- First reduction of a 12 V gear motor, 13:1. It should hold the load when the power is off.
- Datum: the outer face of the motor's front bearing. The shaft, 4 mm and ground, stands out 13.4 from it.
- The bearing's inner ring, 6.9 across, must end up clamped between this part and the shaft's shoulder. The motor cap's hole in front of it is 11 across.
- Mates with an acetal wheel: 13 right-handed helical teeth, module 0.8, pressure angle 20 degrees, shift +0.25, teeth 0.2 thicker than standard (0.25, less 0.05 for backlash). Its axis crosses 11.3 from the datum, 11.5 from the shaft's axis.
- Once on the motor's shaft, this part enters the gearbox through a 15 mm hole.
- 8,200 rpm, both ways, greased. In a jam: 97 N along the shaft and 0.12 N m.
- 60,000 a year.

13:1 on a 13-tooth wheel means one start. The wheel runs at 10.4 mm diameter, so 11.5 between axes leaves 12.6 for the worm. Its lead angle is then 3.6 degrees, which locks from a friction of about 0.06. At rest the greased pair has that, and holds. Sliding, it has only about 0.05, so the thread alone does not stop a load that still moves: the rated load then returns 1.4 N mm to the rotor. New brushes, pressed on with 1 N each, brake with 2 and stop it. Worn ones, at 0.45 N, brake with only 2 x 0.45 = 0.9, so a load that still moves can run on, and the need to hold it is missed.

The remedy lies outside this part: a changeover relay in the host must join the motor's two leads whenever the power is off. At 0.0137 N m per ampere the missing 0.5 N mm takes only 0.04 A, so the load slows to a creep, where the thread should lock. This is still to be tried with worn brushes and the rated load.

Brass C360 runs well against acetal and cuts fast. Boring, turning and threading happen in one chucking, so thread and bore share an axis.

The thread is 7 long and 13.8 across, which passes the 15 mm hole. It is thinner than standard to make room for the wheel's thick teeth; brass can spare it. Both ends of the thread are chamfered by 0.5.

A hub 6.4 across runs back through the cap's hole to the inner ring and clamps it, without touching the outer ring. The bore is 3.97 under the thread, for a press fit, and 4.1 in the hub. The hub slips on first and guides the shaft straight into the tight part.

The part in FreeCAD (millimetres):

```python
"""Worm. One right-handed start; pressed on until its hub clamps the front bearing's inner ring.
Z = 0 is the thread's free end, level with the shaft's end; the hub meets the bearing, the brief's datum, at z = 13.4."""

from math import pi, radians, tan

import FreeCAD as App
import Part
from FreeCAD import Vector

BOX_L = 58
LEAD_IN = 0.3
PRESSURE_ANGLE = 20
WORM_MODULE, WORM_PITCH_D, WORM_X, WORM_THREAD_L, WORM_BACKLASH, WORM_PRESS = 0.8, 12.2, 43.4, 7, 0.05, 0.03
WORM_END_CHAMFER, WORM_HUB_D, WORM_HUB_BORE = 0.5, 6.4, 4.1
WHEEL_THICKER = 0.25  # the acetal teeth gain this and the brass thread loses it, before WORM_BACKLASH comes off each
PILOT_L = 2
FRONT_LIP = 0.8
FRONT_JOURNAL_D = 4


def lean(height, draft):
    return height * tan(radians(draft))


WORM_LEAD = pi * WORM_MODULE
WORM_D, WORM_ROOT_D = WORM_PITCH_D + 2 * WORM_MODULE, WORM_PITCH_D - 2.5 * WORM_MODULE
WORM_ROOT_W = WORM_LEAD / 2 + WORM_BACKLASH + WHEEL_THICKER - 2 * lean(1.25 * WORM_MODULE, PRESSURE_ANGLE)
FRONT_BEARING_Z = FRONT_LIP - PILOT_L
ROTOR_SHAFT_Z = WORM_X - BOX_L
WORM_L = FRONT_BEARING_Z - ROTOR_SHAFT_Z


def profile(outline):
    """A closed wire in the XZ plane from (radius, z) corners."""
    points = [Vector(r, 0, z) for r, z in outline]
    return Part.makePolygon(points + points[:1])


def turned(outline):
    """A solid of revolution about Z from (radius, z) corners."""
    return Part.Face(profile(outline)).revolve(Vector(0, 0, 0), Vector(0, 0, 1), 360)


def bore_with_lead_ins(d, length, edge=LEAD_IN):
    return turned([(0, 0), (d / 2 + edge, 0), (d / 2, edge), (d / 2, length - edge), (d / 2 + edge, length), (0, length)])


root, tip, over = WORM_ROOT_D / 2, WORM_D / 2, WORM_D / 2 + 0.2
mouth = WORM_ROOT_W / 2 + lean(over - root, PRESSURE_ANGLE)

# one turn of the groove, its section kept upright and radial
helix = Part.Wire(Part.makeHelix(WORM_LEAD, WORM_LEAD, WORM_PITCH_D / 2).Edges)
sweep = Part.BRepOffsetAPI.MakePipeShell(helix)
sweep.setBiNormalMode(Vector(0, 0, 1))
sweep.add(profile([(root, -WORM_ROOT_W / 2), (over, -mouth), (over, mouth), (root, WORM_ROOT_W / 2)]))
sweep.build()
sweep.makeSolid()
turn = sweep.shape()

# thread blank and hub in one outline
worm = turned([(0, 0), (tip - WORM_END_CHAMFER, 0), (tip, WORM_END_CHAMFER), (tip, WORM_THREAD_L - WORM_END_CHAMFER),
               (tip - WORM_END_CHAMFER, WORM_THREAD_L), (WORM_HUB_D / 2, WORM_THREAD_L),
               (WORM_HUB_D / 2, WORM_L), (0, WORM_L)])
for k in range(-1, round(WORM_THREAD_L / WORM_LEAD) + 1):
    worm = worm.cut(turn.translated(Vector(0, 0, k * WORM_LEAD)))
worm = worm.cut(bore_with_lead_ins(FRONT_JOURNAL_D - WORM_PRESS, WORM_L))
# the hub slips on, and leads the shaft into the press fit
worm = worm.cut(Part.makeCylinder(WORM_HUB_BORE / 2, WORM_L - WORM_THREAD_L, Vector(0, 0, WORM_THREAD_L)))

result = worm
Part.show(result)
```
